- Closes a servo motor's rear; carries bearing, encoder and two connectors. 5,000 yearly; 120 °C.
- Datum: axis, housing's rear face z = 0, positive toward shaft tip, y up.
- Housing: 113 square, bore 100, M4 at (±52.3, 29.6), (±29.6, −52.3); 1.5 mm sealing cord.
- Bearing: 47 outside, z = 7.5 to −6.5, floating on a 2 mm spring (150 N); 210 N radial; 1.5 mm anti-creep cord. Shaft tail 18.
- Encoder: 50 diameter, seat z = −12.5, M3 at (±30, 0), end z = −39.
- Connectors: y = 56.5, x = ±21, z = −18; M3 on 19.8 square; 9 mm lead bundles from coils and encoder.
- M4 earth lug inside.
- Cover: seats z = −35, M4 at (±31.2, 44.8), (±47.6, −27); gasket gap 1 mm.
- Coil end: radius 28.8 to 46.9 reaches z = 2.2; out to 50, z = 6.9; in to 26.5, z = 10.
- Coil leads stand straight out to the rear, angles from +x toward +y: three phases at radius 35, 105° to 135°; thermal switches at radius 33, 60°.
- Keep 10 mm radius clear round (±46, ±46) for bolts.

So many seats on one hollow body call for a casting, and the volume carries the die: A380, with stock left only where a seat is cut.

A 4 mm floor closes the housing. The bearing hub stands through it, 56 mm outside, leaving 4 to 4.5 mm of wall round a 47.02 mm bore. A groove in the bore takes the anti-creep cord. The 34 mm hole behind passes the shaft tail and leaves a ledge for the spring. Three ribs run out from the hub along the floor. Spigot, joint face and bearing bore are turned in one chucking to keep the two bearings in line.

Two 24 × 10 windows let the leads through the floor. They rise in cored ways to 11 mm holes under the connectors, and the metal beside the ways holds the M3 threads.

The corners step inward to clear the bolts. Four pads, 1 mm high, stop the cover so that its screws can't crush the gasket.

The part in FreeCAD (millimetres):

```python
"""End bell. The part's z = 0 is the housing's rear face; HOUSING_END and the names in _X
count from the motor's mounting face, 210.5 nearer the shaft's tip."""

import FreeCAD as App
import Part
from FreeCAD import Vector
import math

FLANGE_W = 114
FLANGE_T = 12
RIB_T = 3
STOCK = 0.5  # left on the castings' machined faces
HOUSING_W, HOUSING_L = 113, 198.5
CHANNEL_R = 10  # the bolt channel
GROOVE_IN, GROOVE_AT, GROOVE_OUT, GROOVE_DEPTH = 12.2, 20, 24.4, 4.5
SCREW_OUT, SCREW_ASIDE = 52.3, 29.6  # the tapped holes in the ribs
STATOR_D = 100
SPIGOT_L = 6
BELL_SPIGOT_WALL = 2.7
SPIGOT_PLAY = 0.06
CORD_DEPTH = 1.15
CORD_WIDTH = 2
CORD_AT = 3
HOUSING_END = -FLANGE_T - HOUSING_L
BELL_L, EAR_T = 34, 4
DECK_H, DECK_STEP, DECK_FRONT = 56.5, 0.5, 3.3
BELL_FRONT = [(35.4, 57.6, 2), (35.4, 40.8, 1), (48.6, 24.8, 2), (56.1, 24.3, 3), (56.1, -35, 1.5), (43, -35, 2), (24.8, -49, 2), (24.3, -56.1, 2)]
BELL_REAR = [(34.8, 57, 2), (34.8, 40.7, 1.5), (47.8, 24.2, 2.5), (54.6, 23.2, 3), (54.6, -34.2, 7), (42.2, -34.4, 2.5), (24.2, -48.4, 2.5), (23.2, -54.6, 3)]
CREASE_AT, CREASE_FLOOR = 18, 54.7  # the housing's grooves fade out on the bell
ROOM_D, WAY_W, WAY_TOP = 99, 12.8, 53  # encoder room and the lead ways under the deck
BAY_OUT, BAY_W, MIDDLE_BAY, LOBE_CORE = 51.2, 40, 15.6, (49.8, -28.8)  # coring that keeps the walls even
HUB_D, HUB_HOLE, HUB_WALL = 56, 34, 3
WINDOW_AT, WINDOW_L, WINDOW_W = 36, 24, 10
POWER_ANGLE, SIGNAL_ANGLE = 120, 60  # where the two bundles pass the bell's wall
LEAD_HOLE = 11
ARM_SCREW_AT, BOSS_D, BOSS_TOP, RIB_H = 30, 8, -12.5, 5
EARTH_AT = (-35, 16)
PAD_H = 1
COVER_PADS = [(31.9, 46.3, 5.2, 8, 1.5), (49.3, -27.5, 8.6, 7, 2.5)]  # x, y, width, height, radius
COVER_SCREWS = [(31.2, 44.8), (-31.2, 44.8), (-47.6, -27), (47.6, -27)]
PLUG_X, PLUG_Y = -228.5, 21
FOOT_PITCH = 19.8
REAR_BEARING = (20, 47, 14, 28.6, 7.9)
BORE_FIT = 0.02
SPRING_H = 2
REAR_BEARING_X = -217
CREEP_RING_X, CREEP_GROOVE_D = REAR_BEARING_X + REAR_BEARING[2] / 2, REAR_BEARING[1] + 2 * CORD_DEPTH  # an O-ring keeps the floating ring from creeping
REAR_SEAT = REAR_BEARING_X - HOUSING_END - SPRING_H  # floor of the bell's bearing bore
HUB_END = REAR_BEARING_X + REAR_BEARING[2] - HOUSING_END + 1
PITCH = {3: 0.5, 4: 0.7}
CLEARANCE = {4: 4.5}
COVER_TAP = 10
FOOT_TAP = 5.5
ARM_TAP = 7
EARTH_TAP = 8.5
BELL_SCREWS = [(SCREW_OUT, SCREW_ASIDE), (-SCREW_OUT, SCREW_ASIDE), (-SCREW_ASIDE, -SCREW_OUT), (SCREW_ASIDE, -SCREW_OUT)]
FOOT_SCREWS = [(i * FOOT_PITCH / 2, j * FOOT_PITCH / 2) for i in (1, -1) for j in (1, -1)]
ARM_SCREWS = [(ARM_SCREW_AT, 0), (-ARM_SCREW_AT, 0)]
DECK_HOLES = [(side * PLUG_Y, PLUG_X - HOUSING_END) for side in (1, -1)]  # x, z on the deck
DECK_SCREWS = [(x + a, z + b) for x, z in DECK_HOLES for a, b in FOOT_SCREWS]
ORIGIN, X_AXIS, Y_AXIS, Z_AXIS = Vector(0, 0, 0), Vector(1, 0, 0), Vector(0, 1, 0), Vector(0, 0, 1)


def polar(radius, angle):
    return radius * math.cos(math.radians(angle)), radius * math.sin(math.radians(angle))


def outline(corners, z=0, inset=0):
    """A closed wire at height z through corners (x, y) or (x, y, radius), moved inward by inset."""
    if sum(a[0] * b[1] - a[1] * b[0] for a, b in zip(corners, [*corners[1:], corners[0]])) < 0:
        corners = corners[::-1]
    points = [Vector(c[0], c[1], z) for c in corners]
    bends = []  # start, middle and end of each corner's arc
    for i, corner in enumerate(corners):
        before = (points[i] - points[i - 1]).normalize()
        after = (points[(i + 1) % len(points)] - points[i]).normalize()
        cosine = before.dot(after)
        sine = before.x * after.y - before.y * after.x
        inward = Vector(-before.y - after.y, before.x + after.x, 0)
        point = points[i] + inward * (inset / (1 + cosine))
        radius = corner[2] if len(corner) > 2 else 0
        if radius:
            radius -= math.copysign(inset, sine)
            reach = radius * abs(sine) / (1 + cosine)
            rise = radius / math.sqrt((1 + cosine) / 2) - radius
            middle = point + (after - before).normalize() * rise
            bends.append((point - before * reach, middle, point + after * reach))
        else:
            bends.append((point, None, point))
    edges = []
    for i, (start, middle, end) in enumerate(bends):
        last = bends[i - 1][2]
        if (start - last).Length > 1e-6:
            edges.append(Part.LineSegment(last, start).toShape())
        if middle is not None:
            edges.append(Part.Arc(start, middle, end).toShape())
    return Part.Wire(edges)


def both_sides(half):
    """The corners of a right half, followed by their mirror images."""
    return [*half, *[(-x, y, r) for x, y, r in reversed(half)]]


def rectangle(x, y, width, height, radius):
    """The corners of a rounded rectangle about (x, y)."""
    return [(x + i * width / 2, y + j * height / 2, radius) for i, j in ((-1, -1), (1, -1), (1, 1), (-1, 1))]


def slot(length, width, z):
    """A slot's wire along x, with its overall length."""
    r = width / 2
    a = length / 2 - r
    return Part.Wire([
        Part.LineSegment(Vector(-a, -r, z), Vector(a, -r, z)).toShape(),
        Part.Arc(Vector(a, -r, z), Vector(a + r, 0, z), Vector(a, r, z)).toShape(),
        Part.LineSegment(Vector(a, r, z), Vector(-a, r, z)).toShape(),
        Part.Arc(Vector(-a, r, z), Vector(-a - r, 0, z), Vector(-a, -r, z)).toShape(),
    ])


def tapered(corners, z, height, taper):
    """A prism from z that narrows by the taper's angle over its height."""
    inset = abs(height) * math.tan(math.radians(taper))
    return Part.makeLoft([outline(corners, z), outline(corners, z + height, inset)], True, True)


def turned(profile):
    """A solid of revolution about z from corners (radius, z) or (radius, z, fillet)."""
    face = Part.Face(outline(profile))
    face.rotate(ORIGIN, X_AXIS, 90)
    return face.revolve(ORIGIN, Z_AXIS, 360)


def drill_depth(size, depth):
    return depth + 2 * PITCH[size]


def tapped(size, depth):
    """A blind tapped hole from z = 0 down: chamfer, thread, core hole and the drill's point."""
    r, core, end = size / 2, (size - PITCH[size]) / 2, drill_depth(size, depth)
    return turned([(0, 0), (r + 0.3, 0), (r, -0.3), (r, -depth), (core, -depth), (core, -end), (0, -end - core * math.tan(math.radians(20)))])


def spigot_corners(bore):
    """A spigot with its O-ring groove and lead-in, from its shoulder outward: (radius, z)."""
    r, floor = (bore - SPIGOT_PLAY) / 2, bore / 2 - CORD_DEPTH
    near, far = CORD_AT - CORD_WIDTH / 2, CORD_AT + CORD_WIDTH / 2
    return [(r, 0), (r, near), (floor, near), (floor, far), (r, far), (r, SPIGOT_L - 0.6), (r - 0.6, SPIGOT_L)]


def ear_corners():
    """The ear plate's section: flat top and a bolt channel at each corner."""
    half, (edge, top, _) = HOUSING_W / 2, BELL_FRONT[0]
    return both_sides([(edge, top, 3), (edge, edge, CHANNEL_R), (half, edge, 1), (half, -edge, 1), (edge, -edge, CHANNEL_R), (edge, -half, 2.5)])


def room_bays():
    """Where the encoder room follows the bell's lobes, and the lead ways under the connectors."""
    ways = [rectangle(x, WAY_TOP - 10, width, 20, 3) for x, width in ((PLUG_Y, WAY_W), (0, MIDDLE_BAY), (-PLUG_Y, WAY_W))]
    lobes = [rectangle(side * (BAY_OUT - 6), 0, 12, BAY_W, 3) for side in (1, -1)]
    return [*ways, *lobes, rectangle(0, 6 - BAY_OUT, BAY_W, 12, 3)]


def bell_casting():
    """The end bell as it leaves the die, which parts behind the ear plate."""
    rear, half, spigot, hub, seat = -BELL_L, HOUSING_W / 2, STATOR_D / 2, HUB_D / 2, REAR_BEARING[1] / 2 - STOCK
    hub_back, depth = REAR_SEAT - HUB_WALL, BELL_L - EAR_T

    low = outline([(CREASE_FLOOR, CREASE_AT), (CREASE_FLOOR + 3, CREASE_AT - 4.5), (CREASE_FLOOR + 3, CREASE_AT + 4.5)], -EAR_T)
    high = outline([(half - GROOVE_DEPTH, GROOVE_AT), (half + 1.2, GROOVE_IN - 2), (half + 1.2, GROOVE_OUT + 1.2)], STOCK)
    crease = [Part.Face(low).extrude(Vector(0, 0, -BELL_L)), Part.makeLoft([low, high], True, True)]
    crease += [s.mirror(ORIGIN, Y_AXIS) for s in crease]

    bays = []
    for corners in room_bays():
        bay = tapered(corners, rear, depth - 0.3, 1.2)
        bays.append(bay.makeFillet(1, [e for e in bay.Edges if e.CenterOfMass.z > rear + depth - 0.31]))

    rib = Part.Face(outline(both_sides([(RIB_T + 1, -1, 0), (RIB_T + 1, -EAR_T, 0), (RIB_T / 2 + 0.2, -EAR_T, 1), (RIB_T / 2, -EAR_T - RIB_H, 1)])))
    rib.Placement = App.Placement(Vector(hub - 2, 0, 0), App.Rotation(Vector(1, 1, 1), 120))  # x along y, y along z
    rib = rib.extrude(Vector(ROOM_D / 2 + 3 - hub, 0, 0))

    # ear plate and body
    body = Part.makeLoft([outline(both_sides(BELL_FRONT), -EAR_T), outline(both_sides(BELL_REAR), rear)], True, True)
    bell = tapered(ear_corners(), -EAR_T, EAR_T + STOCK, 3).fuse(body).removeSplitter()
    for angle in (0, 180, 270):
        bell = bell.cut([s.rotated(ORIGIN, Z_AXIS, angle) for s in crease])
    # encoder room and lead ways
    bell = bell.cut(turned([(0, rear), (ROOM_D / 2, rear), (ROOM_D / 2 - depth * math.tan(math.radians(1.5)), -EAR_T, 1.5), (0, -EAR_T)]))
    bell = bell.cut(bays)
    core = turned([(0, 0), (3.4, 0), (2.4, -20, 2), (0, -20)])
    bell = bell.cut([core.translated(Vector(side * LOBE_CORE[0], LOBE_CORE[1], STOCK)) for side in (1, -1)])
    # pads under the cover, with cored leads for the lower screws
    pads = [tapered(rectangle(side * x, y, width, height, corner), rear, -PAD_H - STOCK, 3) for x, y, width, height, corner in COVER_PADS for side in (1, -1)]
    bell = bell.fuse(pads).removeSplitter()
    lead = turned([(0, 0), (1.55, 0), (1.25, 8.5), (0, 9)])
    bell = bell.cut([lead.translated(Vector(x, y, rear - PAD_H - STOCK)) for x, y in COVER_SCREWS[2:]])
    # spigot and bearing hub
    bell = bell.fuse(turned([(0, 0), (spigot + 1.8, 0), (spigot + 1.8, STOCK), (spigot + STOCK + 0.2, STOCK, 0.8), (spigot + STOCK, SPIGOT_L), (0, SPIGOT_L)])).removeSplitter()
    bell = bell.cut(turned([(0, 0), (spigot - BELL_SPIGOT_WALL - 0.3, 0, 1.5), (spigot - BELL_SPIGOT_WALL, SPIGOT_L), (0, SPIGOT_L)]))
    bell = bell.fuse(turned([(0, HUB_END), (hub - 0.5, HUB_END, 1), (hub, 0, 1.5), (hub + 2, 0), (hub + 2, -EAR_T), (hub, -EAR_T, 1.5), (hub - 0.4, hub_back, 2), (0, hub_back)])).removeSplitter()
    # bosses for the torque arm and the earth lug, and three ribs
    boss = turned([(0, -1), (BOSS_D / 2 + 2, -1), (BOSS_D / 2 + 2, -EAR_T), (BOSS_D / 2 + 0.4, -EAR_T, 1), (BOSS_D / 2, BOSS_TOP - STOCK), (0, BOSS_TOP - STOCK)])
    bell = bell.fuse([boss.translated(Vector(x, y, 0)) for x, y in (*ARM_SCREWS, EARTH_AT)]).removeSplitter()
    bell = bell.fuse([rib.rotated(ORIGIN, Z_AXIS, angle) for angle in (90, 210, 330)]).removeSplitter()
    bell = bell.cut(turned([(0, HUB_END), (seat + 0.2, HUB_END), (seat - 0.3, REAR_SEAT + STOCK, 0.8), (HUB_HOLE / 2, REAR_SEAT + STOCK), (HUB_HOLE / 2 - 0.2, hub_back), (0, hub_back)]))
    inset = EAR_T * math.tan(math.radians(5))
    window = Part.makeLoft([slot(WINDOW_L, WINDOW_W, 0), slot(WINDOW_L - 2 * inset, WINDOW_W - 2 * inset, -EAR_T)], True, True)
    return bell.cut([window.rotated(ORIGIN, Z_AXIS, a + 90).translated(Vector(*polar(WINDOW_AT, a), 0)) for a in (POWER_ANGLE, SIGNAL_ANGLE)])


def bell_bore():
    """The floating bearing's seat from the hub's end inward: (radius, z)."""
    seat = (REAR_BEARING[1] + BORE_FIT) / 2
    return [(seat + 0.6, HUB_END), (seat, HUB_END - 0.6), (seat, REAR_SEAT)]


far = FLANGE_W
part = bell_casting()
# joint face, spigot and bearing seat
part = part.cut(turned([(far, 0), *spigot_corners(STATOR_D), (far, SPIGOT_L)]))
part = part.cut(turned([(0, HUB_END), *bell_bore(), (0, REAR_SEAT)]))
part = part.cut(Part.makeCylinder(CREEP_GROOVE_D / 2, CORD_WIDTH, Vector(0, 0, CREEP_RING_X - HOUSING_END - CORD_WIDTH / 2)))
part = part.cut([Part.makeCylinder(CLEARANCE[4] / 2, 2 * EAR_T + 0.2, Vector(x, y, -EAR_T - 0.1)) for x, y in BELL_SCREWS])
# cover pads and bosses
part = part.cut(Part.makeBox(2 * far, 2 * far, far, Vector(-far, -far, -BELL_L - PAD_H - far)))
part = part.cut([Part.makeCylinder(BOSS_D / 2 + 1, 1, Vector(x, y, BOSS_TOP - 1)) for x, y in (*ARM_SCREWS, EARTH_AT)])
for places, z, size, depth in ((COVER_SCREWS, -BELL_L - PAD_H, 4, COVER_TAP), (ARM_SCREWS, BOSS_TOP, 3, ARM_TAP), ([EARTH_AT], BOSS_TOP, 4, EARTH_TAP)):
    hole = tapped(size, depth).rotated(ORIGIN, X_AXIS, 180)
    part = part.cut([hole.translated(Vector(x, y, z)) for x, y in places])
# connector deck
part = part.cut(Part.makeBox(far, 3, far, Vector(-far / 2, DECK_H, -far)))
part = part.cut(Part.makeBox(far, 3, DECK_FRONT, Vector(-far / 2, DECK_H - DECK_STEP, -DECK_FRONT)))
part = part.cut([Part.makeCylinder(LEAD_HOLE / 2, 16, Vector(x, DECK_H - 8, z), Y_AXIS) for x, z in DECK_HOLES])
hole = tapped(3, FOOT_TAP).rotated(ORIGIN, X_AXIS, -90)
part = part.cut([hole.translated(Vector(x, DECK_H, z)) for x, z in DECK_SCREWS])

result = part.removeSplitter()
Part.show(result)
```
